- Keeps a hinged console shut: the tip of an M6 screw, driven from the rear, stands in this part and stops the console from rising.
- Datum: the screw's axis, and the front face of the fixed beam that it is threaded through. The tip reaches 5.2 mm past that face.
- The part belongs to the console's side wall, 1.5 mm steel, whose inner face is 33.5 mm left of the axis.
- That wall has a foot, which reaches to 18 mm left of the axis; its top is 22.6 mm above it.
- A fixed ledge ends 17 mm left of the axis, 16.6 to 18.1 mm above it.
- The console turns about a hinge 332 mm right of the axis and 19.6 mm above it.
- Load: 220 N along the wall, from a hard pull on the locked console.
- Indoors; 100 needed each year.

The screw sits lower than the foot and beyond the ledge, so the part must reach out over one and down past the other. I make it a flat hook of 3.04 mm DC01, which welds to the console's steel wall and is coated with it.

Its root is 35 mm high and starts 3.5 mm above the foot. The leg is 22 mm wide and begins 11 mm left of the axis, 6 mm clear of the ledge. That is ample, as the leg swings less than 1 mm to the left while the console rises.

At the weld, 220 × 33.5 N mm on a section of 3.04 × 35 mm gives 12 MPa. The 7 mm hole leaves 0.5 mm round the screw for welding errors. Set 1 mm in front of the beam, the tongue lets the tip pass right through. One laser cut makes the whole outline.

The part in CadQuery (millimetres):

```python
"""Latch tongue. Hangs from the console's left side wall, the cheek; the tip of the console screw stands in its hole.

x runs right from the cabinet's left side and y up from the floor, so the screw's axis is at (551, 900);
z runs forward from the tongue's rear face, which lies 1 mm in front of the beam.
"""

import cadquery as cq

SHEET = 1.52
HEAVY_SHEET = 3.04
WORKTOP_Z = 945
RAIL = 25.4
CASE_Z = WORKTOP_Z - SHEET - RAIL
LIP_Z = CASE_Z + 3
CONSOLE_X = 516
LATCH_AT = (551, 900)

(x, z), cheek, foot = LATCH_AT, CONSOLE_X + SHEET, LIP_Z + 5
piece = (
    cq.Workplane("XY")
    .polyline([(cheek, foot), (x - 11, foot), (x - 11, z - 11), (x + 11, z - 11), (x + 11, foot + 35), (cheek, foot + 35)])
    .close()
    .moveTo(x, z)
    .circle(7 / 2)
    .extrude(HEAVY_SHEET)
)
piece = piece.edges(cq.selectors.NearestToPointSelector((x - 11, foot, HEAVY_SHEET / 2))).fillet(3)
piece = piece.faces("<Y").edges("|Z").fillet(8)
piece = piece.edges("|Z and >X and >Y").fillet(12)

result = piece
```
